Design the mount for a bought, sprung swivel caster that steadies one side of a driverless truck; 80 are needed a year, for left and right. Take the swivel axis as datum. A cross wall stands 62 mm behind it, an upright gusset 63 mm inboard and the truck's side wall 102 mm outboard, all of weldable steel. The caster's top plate is 102 mm square and 6 mm thick, with four 9 mm holes on an 80 mm square, and bears upward against the mount. At full spring stroke the wheel pushes up with 940 N, up to 36 mm off the swivel axis in any direction.

Three walls already surround the caster, so a flat plate welded to all three needs no bracket of its own. It is laser-cut from 12.7 mm S355 and reaches 60 mm ahead of the swivel axis, past the caster's plate.

Even if the cross wall alone held it, 940 N × 98 mm over a section 165 mm wide gives only 21 MPa. The thickness serves the threads: four M8 holes are tapped right through, and a 16 mm screw through the 6 mm caster plate gets 10 mm of thread. No nut has to be held from above.

With plain through threads and no bends, the same plate turned over fits the other side, so one drawing covers all 80.

CAD program (CadQuery, mm):

```python
"""Caster seat. Lies between bulkhead (the cross wall), gusset and side wall. Origin on the truck's centre line and in the plate's middle plane, so that it serves on both sides; the swivel axis is at x = -470, y = -285."""

import cadquery as cq

WALL = 7.94
THICK = 12.7
BODY_HALF = 395
INNER_HALF = BODY_HALF - WALL
BULKHEAD_X = -400
BULKHEAD_FACE = BULKHEAD_X - WALL
GUSSET_Y = 216
GUSSET_FACE = GUSSET_Y + THICK / 2
CASTER_X = -470
CASTER_Y = 285
CASTER_PITCH = 80
CASTER_SWEEP = 60

result = (
    cq.Workplane("XY", origin=(0, 0, -THICK / 2))
    .moveTo(CASTER_X - CASTER_SWEEP, -INNER_HALF)
    .lineTo(BULKHEAD_FACE, -INNER_HALF)
    .lineTo(BULKHEAD_FACE, -GUSSET_FACE)
    .lineTo(CASTER_X - CASTER_SWEEP, -GUSSET_FACE)
    .close()
    .extrude(THICK)
    .copyWorkplane(cq.Workplane("XY", origin=(CASTER_X, -CASTER_Y, THICK / 2)))
    .rarray(CASTER_PITCH, CASTER_PITCH, 2, 2)
    .hole(8)
)
```
